Behind a tilting mirror's 4 mm glass goes a board that carries it on two side pivots and hides the silvering; 300 a year. Measured from the glass's centre, the outline is 766 x 438 mm, with top and bottom bowed to a radius of 2,850 mm, flanks to 1,100 mm and corners of 40 mm. The board, edges finished, must match it. Four 4 mm mirror screws at ±343, ±174 mm reach 9 mm into the front. The pivot axis runs at half height, 8 mm behind the front face. On it, 10 mm brass necks come in from both sides to brackets 10 mm wide, centred at ±369.5 mm; these lie on the back, 4 mm behind the axis, and each has two 3 mm screws at ±21 mm in height that go in 9 mm. Each bracket's root is 17 mm high where it enters the board. Glass and board together weigh under 6 kg.

The axis and the back face together ask for 12 mm of thickness. Having the axis inside the board keeps the mirror nearly balanced, but the necks and brackets then need room in the wood. I rout a blind pocket from the back at each flank: 24 mm in from the finished edge, 18 mm high and 9.5 mm deep. The 10 mm neck reaches 9 mm deep, so 0.5 mm is free, and 2.5 mm of wood stays behind the glass to cover the silvering. The pocket's inner corners have a 5 mm radius for the cutter.

Plywood stays flat and holds screws from both faces. I cut the outline 1 mm smaller all round, and teak edging brings it back to the glass's size.

All eight pilots are 9.5 mm deep, so none breaks through: 2.8 mm for the mirror screws, 2.1 mm for the brackets', which enter full-thickness wood above and below the pockets.

The part in OpenSCAD (millimetres):

```openscad
// Mirror board.

$fn = 96;
BOW_FN = 1440;  // for the outline's large radii

PILOT = 2.1;
CASE_W = 780;
EDGING = 1;  // teak on the board's edges
MIRROR_W = 766;
MIRROR_H = 438;
BOW_R = 2850;
FLANK_R = 1100;
CORNER_R = 40;
CAP_X = 343;
CAP_Y = 174;
BOARD_T = 12;
MIRROR_PILOT = 2.8;
BOARD_PILOT_DEPTH = 9.5;
SHOULDER = 14;
FRICTION_T = 1.5;
BRACKET_W = 10;
BRACKET_PITCH = 42;
// in the board's back, for neck and boss
POCKET_L = 24;
POCKET_W = 18;
POCKET_R = 5;
POCKET_DEPTH = 9.5;
BRACKET_X = CASE_W / 2 - FRICTION_T - SHOULDER - BRACKET_W / 2;
BOTH = [-1, 1];
CAPS = [for (s = BOTH, e = BOTH) [s * CAP_X, e * CAP_Y]];
BRACKET_PILOTS = [for (s = BOTH, e = BOTH) [s * BRACKET_X, e * BRACKET_PITCH / 2]];
EPS = 0.01;

module mirror_outline(less = 0) {
    r = CORNER_R - less;
    bow = BOW_R - MIRROR_H / 2;
    flank = FLANK_R - MIRROR_W / 2;
    offset(r = r) offset(delta = -r)
        intersection() {
            translate([0, -bow]) circle(BOW_R - less, $fn = BOW_FN);
            translate([0, bow]) circle(BOW_R - less, $fn = BOW_FN);
            translate([-flank, 0]) circle(FLANK_R - less, $fn = BOW_FN);
            translate([flank, 0]) circle(FLANK_R - less, $fn = BOW_FN);
        }
}

module board() {
    translate([0, 0, -BOARD_T])
        linear_extrude(BOARD_T)
            mirror_outline(EDGING);
}

module pockets() {
    for (s = BOTH)
        translate([s * MIRROR_W / 2, 0, -BOARD_T - EPS])
            linear_extrude(POCKET_DEPTH + EPS)
                offset(r = POCKET_R)
                    square([2 * (POCKET_L - POCKET_R), POCKET_W - 2 * POCKET_R], center = true);
}

module cap_pilots() {
    for (p = CAPS)
        translate([p.x, p.y, -BOARD_PILOT_DEPTH])
            cylinder(h = BOARD_PILOT_DEPTH + EPS, d = MIRROR_PILOT);
}

module bracket_pilots() {
    for (p = BRACKET_PILOTS)
        translate([p.x, p.y, -BOARD_T - EPS])
            cylinder(h = BOARD_PILOT_DEPTH + EPS, d = PILOT);
}

difference() {
    board();
    pockets();
    cap_pilots();
    bracket_pilots();
}
```
